- Guides the slotted end of a hardened pinion in a fishing reel. The pinion turns seven times for each turn of the crank, and slides 2.3 mm outwards to free the spool.
- It is pressed into an aluminium plate, in an 11.50 mm bore. Datum: the shoulder at the bottom of that bore. The plate's top is at 4.8 mm.
- Pinion end: 7.94 mm diameter, from 0.1 to 6.8 mm when engaged. Its cross slot runs up to 2.4 mm.
- A cross pin, 2 mm thick and 8 mm long, turns in the slot, centred at 0.8 mm. With the pinion withdrawn, the pin spins on its own.
- Above the plate a slide passes 6.1 mm from the axis; a yoke sits at 6.9 mm.
- Radial load: 420 N at full drag.
- Grease, some salt water. 10,000 a year.

A steel journal that both turns and slides, in grease and salt water, suits phosphor bronze. The bush is turned, recessed, reamed and parted off in one chucking, so bore and outside run true.

The 8 mm bore gives the 7.94 mm journal 0.06 mm of clearance before pressing. The press closes the bore by about 0.02 mm, which leaves about 0.04 mm to run in. The bore starts 2.6 mm above the shoulder, just beyond the slot, so the engaged pinion bears on an unbroken round. The land is 4 mm long and carries 420 / (8 × 4) = 13 MPa.

Below the land a recess of 9.2 mm diameter lets the 8 mm pin sweep round with about 0.5 mm to spare, whether the pinion is engaged or not. The wall there is still nearly 1.2 mm.

The outside is 11.53 mm, a press of 0.03 mm, with a tapered lead-in. At 6.6 mm long, the bush stands 1.8 mm above the plate, inside the slide's path and 0.3 mm short of the yoke.

CAD program (CadQuery, mm):

```python
"""Head bush. Carries the pinion's head beyond its slot; slot and cross pin turn free in the recess.

Z points outwards, and the shoulder that the bush sits on is at Z = 20.2.
"""

import cadquery as cq

PRESS = 0.03
HEAD_BUSH_D, HEAD_BUSH_BORE, HEAD_BUSH_RECESS_D, HEAD_BUSH_START, HEAD_BUSH_LAND, HEAD_BUSH_END = 11.5, 8, 9.2, 20.2, 22.8, 26.8


def solid(outline, bore=0):
    """Closes a turned outline along the axis or along a bore."""
    return [(bore / 2, outline[0][1]), *outline, (bore / 2, outline[-1][1])]


def head_bush_outline():
    r = (HEAD_BUSH_D + PRESS) / 2
    return [(r - 0.15, HEAD_BUSH_START), (r, HEAD_BUSH_START + 0.5), (r, HEAD_BUSH_END)]


bush = (
    cq.Workplane("XZ")
    .polyline(solid(head_bush_outline(), HEAD_BUSH_BORE))
    .close()
    .revolve(360, (0, 0, 0), (0, 1, 0))
)
recess = (
    cq.Workplane("XY", origin=(0, 0, HEAD_BUSH_START))
    .circle(HEAD_BUSH_RECESS_D / 2)
    .extrude(HEAD_BUSH_LAND - HEAD_BUSH_START)
)

result = bush.cut(recess)
```
